Background: under a robotic mower's chassis, the space between chassis and side skirt must be closed, and fingers kept from the blades at the sides and the back. Datum: x aft from the drive axle, z up from the lawn.

- Six screw bosses face down at z 103.5: x 124, 182 and 240, y ±106.
- The skirt's inside is at about y ±200 at z 40, and narrows to about ±193 at x 306.
- The drive wheels, of radius 106 about x 0, z 106, stand at y ±156 to ±203.
- Blade tips: radius 110 about x 166, at z 25 to 60. A shield of radius 112 rises with them to z 85.
- Grass enters from the front. The lift needs a 104 mm opening above the blades. Round this, six of its screw bosses, 8 mm across and on a radius of 71 about x 166, hang down to z 95.
- A caster sweeps a radius of 52 about x 346.
- A screwdriver must pass upward at (175, ±137), (295, ±137), (142, ±150), (240, ±150) and (320, ±143).
- A 12 mm finger probe must not pass through the guard.
- It should catch a broken blade: 3 g at 36 m/s, about 1.9 J.
- Wet grass and hosing; 30,000 a year.

One moulding can close the skirt and guard the blades. Glass-filled PP is stiff and takes up almost no water.

The 3 mm shell lies against the chassis at z 103.5, drops at about y ±120 and runs outward at z 39 to 42 to within some 8 mm of the skirt. Ten 11 mm holes let the screwdriver through.

The fence hangs from this shell: a fin at each side and three sides of an octagon at the back. It ends at z 21, 4 mm below the lowest cut. At the back it clears the blade tips by about 7 mm and the caster's sweep by 8 mm or more. Slots of 7 to 8 mm at 18 mm pitch let grass pass but not the probe.

The blades reach forward to x 56, but at z 25 the wheels cover the side only to x 68. Fins that began at x 118 there would let a hand in through the 50 mm between. So each fin runs forward to x 60 at its lower edge and x 56 at its top; in front of the shell it is the shell's side wall, carried on alone. The chassis is at z 83 from x 56 to 74, and rises to z 103.5 at x 92. The fin's top follows it with a gap of 3 to 5 mm; a level top at z 80 would leave a gap of 23 mm at x 92.

A finger can also slide under the fence, whose edge is 21 mm above the lawn, and reach the blades. The mower must carry a warning against this: a sign 30 mm across is asked of the top cover's designer.

The fence is 2 mm thick at its edge and thickens upward, for draft and stiffness at the root. Whether it catches a broken blade must be tested.

The model, in build123d:

```python
"""Under tray. It shuts the skirt from below, and carries the fence round the blades."""

import math
from build123d import *

WALL = 3
ROOT = 0.8
SIDES = (-1, 1)
DECK_Z = 103.5
COVER_SCREWS = [(x, s * 137, z) for x, z in ((-45, 214), (75, 206), (175, 183), (295, 171)) for s in SIDES]
SKIRT_SCREWS = [(x, s * y) for x, y in ((142, 150), (240, 150), (320, 143)) for s in SIDES]
GUARD_RIBS = 11
GUARD_PITCH = 18
TRAY, TRAY_Y, TRAY_Z = [(100, 132, 8), (128, 192, 8), (306, 186, 8), (330, 150, 8), (330, 70, 8), (290, 56, 8)], 117, 42
TRAY_SCREWS = [(x, s * 106) for x in (124, 182, 240) for s in SIDES]
LIFT_X = 166
CUT_Z = 25
CUT_D = 220
FENCE_R, FENCE_Y, FENCE_Z = CUT_D / 2 + 8, 122.5, CUT_Z - 4  # it stands beside and behind the blades, and reaches below their lowest cut
FIN = [(60, FENCE_Z - 2), (110, FENCE_Z - 2), (110, DECK_Z - 3), (93.4, DECK_Z - 3), (75.4, 80), (56, 80)]  # (x, z): room for the fins in front of the shell, 3 mm under the chassis
SIDE = Plane.XZ  # sketches as (x, z), depth along -y


def rect(x0, x1, y0, y1, r=0):
    return [(x0, y0, r), (x1, y0, r), (x1, y1, r), (x0, y1, r)]


def both_sides(half):
    """A plan outline from its half at +y."""
    return [(p[0], -p[1], *p[2:]) for p in reversed(half) if p[1]] + list(half)


def outline(corners, inset=0, z=0):
    """A closed wire through corners (x, y, radius), drawn in by inset."""
    points = [Vector(c[0], c[1], z) for c in corners]
    hand = math.copysign(1, sum(a.cross(b).Z for a, b in zip(points, points[1:] + points[:1])))
    runs = []
    for k, corner in enumerate(corners):
        u, v = (points[k] - points[k - 1]).normalized(), (points[(k + 1) % len(points)] - points[k]).normalized()
        turn = math.atan2(u.cross(v).Z, u.dot(v))
        p = points[k] + Vector(0, 0, hand).cross(u + v) * (inset / (1 + u.dot(v)))
        if len(corner) < 3 or not corner[2]:
            runs.append([p])
            continue
        r = max(corner[2] - inset * math.copysign(1, turn * hand), 0.4)
        leg = r * math.tan(abs(turn) / 2)
        runs.append([p - u * leg, p + (v - u).normalized() * (math.hypot(r, leg) - r), p + v * leg])
    edges = []
    for run, after in zip(runs, runs[1:] + runs[:1]):
        edges += [Edge.make_three_point_arc(*run)] if len(run) > 1 else []
        edges.append(Edge.make_line(run[-1], after[0]))
    return Wire(edges)


def prism(corners, z0, z1, on=Plane.XY, inset=0):
    return on.location * Solid.extrude(Face(outline(corners, inset, z0)), (0, 0, z1 - z0))


def tapered(corners, *levels, on=Plane.XY):
    """An outline carried through levels of (z, inset): drafted walls, steps and chamfers."""
    return on.location * Solid.make_loft([outline(corners, inset, z) for z, inset in levels], ruled=True)


def rod(d, z0, z1, at=(0, 0), on=Plane.XY):
    return on.location * Pos(*at, min(z0, z1)) * Solid.make_cylinder(d / 2, abs(z1 - z0))


def coved(body, radius, *features, where=lambda box: True):
    """The body with features on it, rounded at their roots; where picks these by the box round each."""
    whole = body.fuse(*features).solid()
    return whole.fillet(radius, [root for root in new_edges(body, *features, combined=whole) if where(root.bounding_box())])


def cut(*shapes):
    add(list(shapes), mode=Mode.SUBTRACT)


def tray_section(depth):
    """All that lies more than depth under the tray's top side."""
    return prism(both_sides([(DECK_Z, TRAY_Y + 3, 7), (TRAY_Z, TRAY_Y + 7, 4), (TRAY_Z, 230, 0), (0, 230, 0)]), 40, 400, Plane((0, 0, 0), (0, 0, 1), (1, 0, 0)), depth)


def fence():
    """Three sides of an octagon behind the blades and a fin at each side. Grass passes its slots, a finger doesn't."""
    corner = FENCE_R * math.tan(math.radians(22.5))
    plan = both_sides([(LIFT_X + FENCE_R, corner, 10), (LIFT_X + FENCE_R + corner - FENCE_Y, FENCE_Y, 10), (40, FENCE_Y, 0)])
    wall = tapered(plan, (FENCE_Z, -1), (DECK_Z, -1.85)).cut(tapered(plan, (FENCE_Z, 1), (DECK_Z, 1.85)))
    return wall.intersect(tray_section(1.5)).solid()


def fence_slots():
    return [tapered(rect(LIFT_X, 300, y - 3.5, y + 3.5), (FENCE_Z, -0.5), (FENCE_Z + 24, 0)) for y in ((k - (GUARD_RIBS - 1) / 2) * GUARD_PITCH for k in range(GUARD_RIBS))]


def tray_room():
    """The tray's outline, and in front of it a strip at each side, in which the fins run on beside the blades."""
    strips = [prism(FIN, y, y + 8, SIDE) for y in (-TRAY_Y - 7, TRAY_Y - 1)]
    return tapered(both_sides(TRAY[::-1]), (FENCE_Z - 1, -0.8), (DECK_Z + 1, 3)).fuse(*strips).solid()


with BuildPart() as tray:
    add(coved(tray_section(0).cut(tray_section(WALL)).solid(), ROOT, fence(), where=lambda box: box.max.X > TRAY[0][0]))
    add(tray_room(), mode=Mode.INTERSECT)
    cut(*fence_slots())
    cut(prism(rect(70, LIFT_X + 79, -79, 79, 60), 90, 110), *[rod(4.3, 90, 110, p) for p in TRAY_SCREWS])
    cut(*[rod(11, TRAY_Z - WALL, TRAY_Z, p[:2]) for p in COVER_SCREWS + SKIRT_SCREWS if p[0] > TRAY[0][0]])  # for the screwdriver

result = tray.part
```
